Please design the cover for a service window in the crane's cable box. Behind it sits a circuit board with fuses, which a technician reaches from a ladder perhaps once a year.

Take the box side's lower front corner as datum. The window runs from 200 to 470 mm along the box and from 25 to 110 up. Four M4 nuts are pressed into the wall, at 45 and 545 along and at 20 and 114 up. The wall is flat from 4 to 130 up; beyond that it bends away. The crane's bridge rail runs alongside, 18 mm off the wall, from 70 up to the box's top. Nothing loads the cover but its own weight and a hand. It must keep fingers and dust out, look tidy from below and stand wiping. Quantity: 400 a year.

This is a flat plate, because the wall is flat and the nuts are already there. I laser-cut it from 2 mm 5052 aluminium and powder coat it; a folded rim would add work and stiffen something that carries nothing.

The nuts set the outline. The plate runs from 30 to 560 along the box, 15 past the screws at each end, and from 8 to 126 up, 12 past them. That keeps it 4 mm inside the flat part of the wall, so it lies down everywhere and doesn't ride on a bend. It laps the window by 16 mm or more on every side, enough to stop a finger or a falling screw.

Two 4.5 mm holes and, above them, two slots of the same width take the M4 screws with half a millimetre of play for the pressed nuts. Corners are rounded to 4 mm for the hand that holds it on the ladder. At about 0.34 kg it can be held with one hand while the other turns the two lower screws.

The two upper screws can't be reached once the rail is mounted. Between their button heads and the bridge rail there is 18 - 2 - 2.2 = 13.8 mm, and the short arm of a 2.5 mm key is 18 long and sinks in by only about 2, so it misses by some 2 mm. That is why the slots are open to the upper edge. The upper screws go in before the rail is mounted and stay there, half a millimetre slack, and a thread-locking patch keeps them from turning; with the lower two out, the plate slides down from under their heads. In place, the lower two press it on the flat wall, and the upper heads keep its top edge within half a millimetre of it.

The part in CadQuery (millimetres):

```python
"""Box cover."""

import cadquery as cq

CLEARANCE = {3: 3.4, 4: 4.5, 5: 5.5, 6: 6.6, 8: 9, 10: 11}  # ISO 273, medium
BOX_T = 2
BOX_COVER, BOX_COVER_SCREWS = (30, 560, 8, 126), [(y, z) for y in (45, 545) for z in (20, 114)]  # on its right side, from its front end

y0, y1, z0, z1 = BOX_COVER

cover = (
    cq.Workplane("YZ")
    .moveTo((y0 + y1) / 2, (z0 + z1) / 2)
    .rect(y1 - y0, z1 - z0)
    .extrude(BOX_T)
    .edges("|X")
    .fillet(4)
)

# the upper screws stay in, and the plate slides down from under their heads
slots = (
    cq.Workplane("YZ")
    .pushPoints([(y, z1) for y, _ in BOX_COVER_SCREWS[1::2]])
    .slot2D(2 * (z1 - BOX_COVER_SCREWS[1][1]) + CLEARANCE[4], CLEARANCE[4], 90)
    .extrude(BOX_T)
)

# the lower screws
holes = (
    cq.Workplane("YZ")
    .pushPoints(BOX_COVER_SCREWS[::2])
    .circle(CLEARANCE[4] / 2)
    .extrude(BOX_T)
)

result = cover.cut(slots).cut(holes)
```
